A pool robot is carried by the grip of its basket drawer, so the piece that holds the drawer shut bears the whole robot: 70 N, pulling forward. With y astern and z up from the robot's datum, in mm, the drawer's keeper is a bar from y -185 to -177.5 and z 126.2 to 128.7, with a window 10.4 wide ahead of it. The hull guides this part in a slot 16.6 by 3.9 at y -170, open ahead over a width of 8.8, from z 127 to 137. A release button above, with its seat at z 172.1 and a screw at y -147, pushes it down by 4 mm until it meets a post at y -159.5. A spring 10.4 across stands round that post and presses up with 4 to 6 N at z 169.5. It must snap in by itself when the drawer is pushed home, wet and without grease.

It slides in plastic without grease and takes a steady pull, so I choose acetal, injection moulded and parted down its middle, with a slide for the screw hole.

A stem 16 by 3.6 mm runs down through the guide. At its foot a hook 8 wide reaches forward under the keeper and rises through the window. The tooth stands 3.2 mm above its arm, to z 129, so it covers the keeper's full thickness; 4 mm of travel takes it 1.2 below the keeper. A slope of about 38 degrees on its front lets the arriving keeper push it down.

The arm is 3.8 thick. With 70 N acting 3.55 mm above its middle, 249 N mm bends it to 13 MPa and tension adds 2, well within acetal. The pull acts at the foot of the guide, so the stem hardly bends.

A plate 2.6 thick on top is screwed to the button. Its underside takes the spring and meets the post.

CAD program (build123d, mm):

```python
"""Latch. The stem under the release button, with the hook that holds the drawer."""

import math
from build123d import *

FINE_DRAFT = 0.6
RELEASE_STOP_Z = 171
CLEAR = 3.4
BASKET_TOP = 126.2
KEEPER_Y = -185
STEM_Y, STEM_T, STEM_HALF, HOOK_HALF, LATCH_SCREW_Y = -170, 3.6, 8, 4, -147
LATCH_Z = RELEASE_STOP_Z - 1.5
tan = lambda degrees: math.tan(math.radians(degrees))
ACROSS = Plane.YZ                                          # sketches in (y, z), drawn out along x


def outline(corners, inset=0.0, plane=Plane.XY):
    """A closed line through corners (u, v) or (u, v, radius), moved in by inset."""
    spots = [Vector(c[0], c[1]) for c in corners]
    hand = math.copysign(1, sum(a.cross(b).Z for a, b in zip(spots, spots[1:] + spots[:1])))
    bends = []
    for k, corner in enumerate(corners):
        a, b = (spots[k] - spots[k - 1]).normalized(), (spots[(k + 1) % len(spots)] - spots[k]).normalized()
        tip = spots[k] + Vector(-a.Y - b.Y, a.X + b.X) * (hand * inset / (1 + a.dot(b)))
        turn = math.atan2(a.cross(b).Z, a.dot(b))
        r = max(corner[2] - inset * math.copysign(1, turn * hand), 0.3) if len(corner) > 2 and corner[2] else 0
        run = r * math.tan(abs(turn) / 2)
        bends.append((tip - a * run, tip + (b - a).normalized() * (r / math.cos(turn / 2) - r), tip + b * run) if r else (tip,))
    bends, edges = [[plane.from_local_coords(p) for p in bend] for bend in bends], []
    for bend, after in zip(bends, bends[1:] + bends[:1]):
        if len(bend) == 3:
            edges.append(Edge.make_three_point_arc(*bend))
        if (after[0] - bend[-1]).length > 1e-6:
            edges.append(Edge.make_line(bend[-1], after[0]))
    return Wire(edges)


def prism(corners, start, end, draft=0.0, inset=0.0, plane=Plane.XY):
    """The outline drawn out from start to end along the plane's normal, narrowing by the draft on its way."""
    first = outline(corners, inset, plane.offset(start))
    if not draft:
        return Solid.extrude(Face(first), plane.z_dir * (end - start))
    return skin(first, outline(corners, inset + abs(end - start) * tan(draft), plane.offset(end)))


def skin(*wires):
    """A solid of flats and cones between outlines that have the same corners."""
    faces = [Face(wires[0]), Face(wires[-1])]
    for lower, upper in zip(wires, wires[1:]):
        for a, b in zip(lower.edges(), upper.edges()):
            if a.geom_type == GeomType.LINE:
                faces.append(Face(Wire.make_polygon([a @ 0, a @ 1, b @ 1, b @ 0])))
            else:
                faces += Shell.make_loft([Wire([a]), Wire([b])], ruled=True).faces()
    return Solid(Shell(faces)).fix()


def peg(d, start, end, draft=0.0, at=(0, 0), plane=Plane.XY):
    """A round pin or boss, d across at start."""
    base = Plane(plane.from_local_coords((*at, start)), x_dir=plane.x_dir, z_dir=plane.z_dir * math.copysign(1, end - start))
    length = abs(end - start)
    return Solid.make_cone(d / 2, d / 2 - length * tan(draft), length, base) if draft else Solid.make_cylinder(d / 2, length, base)


def paired(*solids):
    return [*solids, *(s.mirror(Plane.YZ) for s in solids)]


fore, aft, under, arm = STEM_Y - STEM_T / 2, STEM_Y + STEM_T / 2, BASKET_TOP - 4.2, BASKET_TOP - 0.4
stem = [(fore, under), (aft, under), (aft, LATCH_Z, 0.8), (LATCH_SCREW_Y + 4.5, LATCH_Z), (LATCH_SCREW_Y + 4.5, LATCH_Z + 2.6), (fore - 2, LATCH_Z + 2.6), (fore - 2, LATCH_Z), (fore, LATCH_Z)]
hook = [(KEEPER_Y - 7, under), (STEM_Y, under), (STEM_Y, arm + 3), (fore, arm + 3), (fore - 2, arm), (KEEPER_Y - 0.1, arm), (KEEPER_Y - 0.1, arm + 3.2), (KEEPER_Y - 1.1, arm + 3.2), (KEEPER_Y - 7, under + 2.4)]
with BuildPart() as latch:
    add(paired(prism(stem, 0, STEM_HALF, FINE_DRAFT, plane=ACROSS)))
    add(paired(prism(hook, 0, HOOK_HALF, FINE_DRAFT, plane=ACROSS)))
    add(peg(CLEAR, LATCH_Z - 1, LATCH_Z + 3, at=(0, LATCH_SCREW_Y)), mode=Mode.SUBTRACT)

result = latch.part
```
